We need the tube on which each low-voltage coil of an oil-filled transformer is wound, and which then insulates it from the core's limb. Sizes are in mm, from the coil's axis.

- Limb: fits a circle of 200. Its front face is flat, 60 wide, 95 from the axis. Elsewhere the coil needs 3 of play to go over it; three wedges 40 wide then fill that play at both sides and the back.
- Winding: copper foil with edge strips, from radius 106 outward, 810 high. A copper bar of 60 x 8 stands inside it at the front, its outer face at 106, and runs on above the coil.
- Ends: rings 20 thick and 212 in bore press on the winding. That force must not pass through the tube.

The bar leads to the 400 V side's neutral; the limb is earthed. A short circuit of 25 kA for 2 s drives the foil inward. The coil is dried under vacuum and runs in oil of up to 100 °C. Make 1500 a year.

The front decides the shape. The bar takes 8 of the 11 between the limb's face at 95 and the foil at 106, which leaves 3. A round tube with 3 of play over the 200 circle would have its wall just where the bar must stand. So the tube has a flat there: inner face at 95.1, outer at 98. The limb backs the flat, and the bar lies on it.

Elsewhere it is round, with radii of 103 and 105.9. The wall is 2.9 all round, and the wedges carry the foil's inward thrust from it to the limb.

It is 840 high, so 15 stands out at each end of the coil. This lengthens the path over the surface between bar and core. Each end stops 5 short of the pressing ring's outer face, so the rings load the winding and not the tube.

I wind it from resin-dotted paper, which takes up oil and bonds to the coil as that is dried.

CAD program (OpenSCAD, mm):

```openscad
// Core tube. Its flat lies against the limb and carries the start bar; its ends stand out between that bar and the core.

$fn = 360;

TUBE_H = 840;
TUBE_R = [103, 105.9];
TUBE_FLATS = [95.1, 98];

// A circle with a flat toward -y, so far from its centre.
module flattened(radius, flat) {
    intersection() {
        circle(r = radius);
        translate([-2 * radius, -flat])
            square(4 * radius);
    }
}

linear_extrude(height = TUBE_H)
    difference() {
        flattened(TUBE_R[1], TUBE_FLATS[1]);
        flattened(TUBE_R[0], TUBE_FLATS[0]);
    }
```
